This part carries a camera and two infrared lamps on the front or rear wall of a tracked robot. Positions are from the lens axis, across and up, in mm.

- Hull: flat wall with a 21 mm hole for the camera, 5 mm lead holes at (±26, 0), and M2.5 threads at (±39, 15.2) and (±35.2, -16.8); the lower two run right through the wall, which is 4 thick there.
- Camera: M12 x 0.5 lens thread, 19 mm body behind.
- Dome: flange 31 wide, 1 thick.
- Lamps at (±26, 0): boards 13 wide, 1 thick; windows 14 wide, 1 thick.
- Cover mask, 2.5 thick: corners (±40.3, ±4.6) and (±13, ±17.2), rounded 4; M2.5 screws at (±18.8, ±9) and (±36.7, 0).
- Sponge gasket of nearly the same outline, 1.6 thick, against the hull.
- Room: up to 20 above the axis and 21 below; 91 wide at the top, sides leaning in 8° downwards.
- IP65; 300 a year.

Optics, lamps and seal all have to register on one piece, so I mill it from a 7 mm plate of 6061, with pockets from both faces.

From the front, a pocket 2 mm deep takes the mask, which stands 0.5 mm proud. In its floor, 1 mm recesses hold the dome's flange and the two windows. These are 1 mm thick too, so the mask covers their edges but can't clamp them tight: each is bonded in all round, with a sealant that suits the dome's polycarbonate, and this bond keeps the water out. From behind, a pocket 1.1 mm deep takes the gasket, which the hull squeezes by 0.5 mm. Deeper seats of 13.4 mm hold the lamp boards.

Between the two sets of pockets, 2.9 mm of metal remains for the lens thread. The camera screws into it from behind until its body meets the metal, and is then turned back by less than one turn, at most 0.5 mm, until the picture stands upright. A drop of epoxy behind holds it there.

The outline fills the room: 90 mm wide at the top, 78.5 at the foot and 40.8 high. The four hull screws sit in recesses 1.4 mm deep, and the upper front edge has a 1.5 mm chamfer. The lower two screws pass through the hull's wall outside the gasket, so the hull screws are set in sealing thread locker.

The model, in build123d:

```python
"""Camera bezel."""

import math
from build123d import *

RIM_Z = 105
COVER_SCREW = 2.5
COVER_CLEAR = 2.9
COVER_SINK = 5.4
COVER_HEAD = 1.4
CAMERA_Z, BEZEL_T, BEZEL_TOP_W, BEZEL_LEAN, BEZEL_SPLIT_Z, BEZEL_CHAMFER = 85, 7, 90, 8, 64.2, 1.5
BEZEL_SCREWS = [(s * u, v) for u, v in ((39, 15.2), (35.2, -16.8)) for s in (-1, 1)]
MASK_SEAT = 5
MASK_TIP = (40.3, 4.6)
MASK_TOP = (13, 17.2)
MASK_R = 4
MASK_SCREWS = [(s * u, v) for u, v in ((18.8, 9), (18.8, -9), (36.7, 0)) for s in (-1, 1)]
DOME_FLANGE = 31
GLASS_T = 1
LAMP_X = 26
WINDOW_D = 14
LAMP_ROOM_D = 11
LAMP_BOARD_D = 13
LAMP_BOARD_T = 1
GASKET_SEAT = 1.1
LENS_THREAD = 12
BOTH = (-1, 1)  # left and right, as seen from ahead
DOWN = (Align.CENTER, Align.CENTER, Align.MAX)


def tan(angle):
    return math.tan(math.radians(angle))


def on(plane, points, z=0):
    """Places on a face, each with z pointing out of the metal."""
    return [plane.location * Pos(u, v, z) for u, v in points]


def at_height(points, z):
    return on(Plane.XY, points, z)


def bezel_half(z):
    return BEZEL_TOP_W / 2 - (RIM_Z - z) * tan(BEZEL_LEAN)


def bore(places, d, depth):
    with Locations(*places):
        Cylinder(d / 2, depth, align=DOWN, mode=Mode.SUBTRACT)


def outline(points, plane=Plane.XY, radius=0):
    with BuildSketch(plane) as sketch:
        Polygon(*counterclockwise(points), align=None)
        if radius:
            fillet(sketch.vertices(), radius)
    return sketch.sketch


def counterclockwise(points):
    points = list(points)
    area = sum(a[0] * b[1] - a[1] * b[0] for a, b in zip(points, points[1:] + points[:1]))
    return points if area > 0 else points[::-1]


LAMPS = [(s * LAMP_X, 0) for s in BOTH]


def mask_outline(grow=0, z=0):
    half = [(MASK_TIP[0], -MASK_TIP[1]), MASK_TIP, MASK_TOP, (-MASK_TOP[0], MASK_TOP[1])]
    with BuildSketch(Plane.XY.offset(z)) as sketch:
        Polygon(*half, *[(-u, -v) for u, v in half], align=None)
        fillet(sketch.vertices(), MASK_R)
        if grow:
            offset(amount=grow)
    return sketch.sketch


def camera_seat():
    """Pockets for mask, dome and windows in front; for gasket, lamp boards and camera behind."""
    extrude(mask_outline(0.15, MASK_SEAT), BEZEL_T - MASK_SEAT, mode=Mode.SUBTRACT)
    bore(at_height([(0, 0)], MASK_SEAT), DOME_FLANGE + 0.3, GLASS_T)
    bore(at_height(LAMPS, MASK_SEAT), WINDOW_D + 0.2, GLASS_T)
    bore(at_height(LAMPS, MASK_SEAT), LAMP_ROOM_D, MASK_SEAT)
    bore(at_height([(0, 0)], MASK_SEAT), LENS_THREAD, MASK_SEAT)  # S-mount, M12 x 0.5
    bore(at_height(MASK_SCREWS, MASK_SEAT), COVER_SCREW, MASK_SEAT)
    extrude(mask_outline(-0.5), GASKET_SEAT, mode=Mode.SUBTRACT)
    bore(at_height(LAMPS, GASKET_SEAT + LAMP_BOARD_T), LAMP_BOARD_D + 0.4, LAMP_BOARD_T)


def nose_outline(z0, z1, about):
    return outline([(s * bezel_half(z), z - about) for s, z in ((-1, z0), (1, z0), (1, z1), (-1, z1))])


with BuildPart() as bezel:
    extrude(nose_outline(BEZEL_SPLIT_Z, RIM_Z, CAMERA_Z), BEZEL_T)
    chamfer(bezel.edges().group_by(Axis.Z)[-1].sort_by(Axis.Y)[-1], BEZEL_CHAMFER)
    camera_seat()
    bore(at_height(BEZEL_SCREWS, BEZEL_T), COVER_SINK, COVER_HEAD)
    bore(at_height(BEZEL_SCREWS, BEZEL_T), COVER_CLEAR, BEZEL_T)

result = bezel.part
```
